Three of these connect a buried screen to the live insert at its centre, and hold the screen in place until resin is cast round them. Heights are from the contact's seat, radii from its axis.

- Inner end: a radial socket, 4.1 mm across and 8 mm deep, opening at radius 19.5 and height −34.
- Outer end: the screen's inner face, radius 93.7, from height 49 upward. Both joints are soldered.
- The screen is perforated with 10 mm holes, the lowest row from height 59 to 69. Each lead stands midway between two holes of that row, on a web 2.3 mm wide at its narrowest.
- A wire ring on the screen's lower edge reaches in to radius 92, between heights 45 and 49. Pass inside it.
- The resin's cross wall lies between heights −48 and −21. Above it the bore's radius is 78 to 79. Leave 8 mm of resin over the metal.
- The screen and its rings weigh about 0.33 kg.
- Only a small charging current flows.
- 18,000 a year.

The socket sets the wire at 4 mm. Bare copper solders at both ends and bends cold, and I keep every bend in one plane so that a simple wire bender makes it.

From the socket the wire runs straight out through the cross wall, with 11 mm or more of resin on each side. It turns upward with a centreline radius of 15 mm, which spares the copper and leaves no sharp corner in the field.

The upright part stands at radius 89.5. Its outer side then clears the ring by 0.5 mm, while its inner side keeps 8.7 mm of resin toward the bore. There is little room to move it either way.

Once past the ring, a joggle brings the wire 2.2 mm outward over 8 mm of height. It ends in a straight lap of about 10 mm against the sheet, long enough for a sound soldered seam.

The model, in OpenSCAD:

```openscad
// Screen lead. x is the radius from the contact's axis; z = 0 lies 236 mm below the contact's seat.

$fn = 96;

CONTACT_INSERT = [45, 52, 16, 2, 34, 40, 5];
COLLAR_STEP = 3;
SCREEN_R = 94;
SCREEN_T = 0.6;
SCREEN_Z = 285;
WIRE_D = 4;
WIRE_BED = 0.03;  // rings bed on the sheet's rims, and leads on its inner face
LEAD_Z = 202;
LEAD_BEND = 15;
LEAD_SOCKET = 8;
LEAD_JOGGLE = 8;
LEAD_LAP = 12;
LEAD_R = SCREEN_R - WIRE_D - 0.5;  // inside the ring, then out to the sheet
LEAD_LAP_R = SCREEN_R - (SCREEN_T + WIRE_D) / 2 + WIRE_BED;
LEAD_PATH = [  // [x, z]
    [CONTACT_INSERT[0] / 2 - COLLAR_STEP - LEAD_SOCKET, LEAD_Z],
    [LEAD_R, LEAD_Z],
    [LEAD_R, SCREEN_Z],
    [LEAD_LAP_R, SCREEN_Z + LEAD_JOGGLE],
    [LEAD_LAP_R, SCREEN_Z + LEAD_JOGGLE + LEAD_LAP]
];
play = 0;

// Direction from a to b, in degrees from +x towards +z
function heading(a, b) = atan2(b[1] - a[1], b[0] - a[0]);

// Stations [x, z, heading] round the bend at corner p, from heading a0 to a1
function bend(p, a0, a1, r) =
    let (
        turn = a1 - a0,
        side = sign(turn),
        start = p - r * tan(abs(turn) / 2) * [cos(a0), sin(a0)],
        centre = start + side * r * [-sin(a0), cos(a0)],
        steps = ceil($fn * abs(turn) / 360)
    )
    [for (i = [0 : steps])
        let (a = a0 + turn * i / steps)
        [centre[0] + side * r * sin(a), centre[1] - side * r * cos(a), a]];

// Round wire of diameter d along a path in the XZ plane, its corners bent to radius r
module wire(path, d, r) {
    last = len(path) - 1;
    a_first = heading(path[0], path[1]);
    a_last = heading(path[last - 1], path[last]);
    stations = concat(
        [[path[0][0], path[0][1], a_first]],
        [for (i = [1 : last - 1])
            each bend(path[i], heading(path[i - 1], path[i]), heading(path[i], path[i + 1]), r)],
        [[path[last][0], path[last][1], a_last]]
    );
    n = $fn;
    m = len(stations);

    points = [for (s = stations, j = [0 : n - 1])
        let (u = d / 2 * cos(360 * j / n), v = d / 2 * sin(360 * j / n))
        [s[0] - u * sin(s[2]), v, s[1] + u * cos(s[2])]];
    sides = [for (i = [0 : m - 2], j = [0 : n - 1])
        let (k = (j + 1) % n)
        [i * n + j, i * n + k, (i + 1) * n + k, (i + 1) * n + j]];
    ends = [
        [for (j = [n - 1 : -1 : 0]) j],
        [for (j = [0 : n - 1]) (m - 1) * n + j]
    ];

    polyhedron(points = points, faces = concat(sides, ends), convexity = 4);
}

module lead() {
    wire(LEAD_PATH, WIRE_D + play, LEAD_BEND);
}

lead();
```
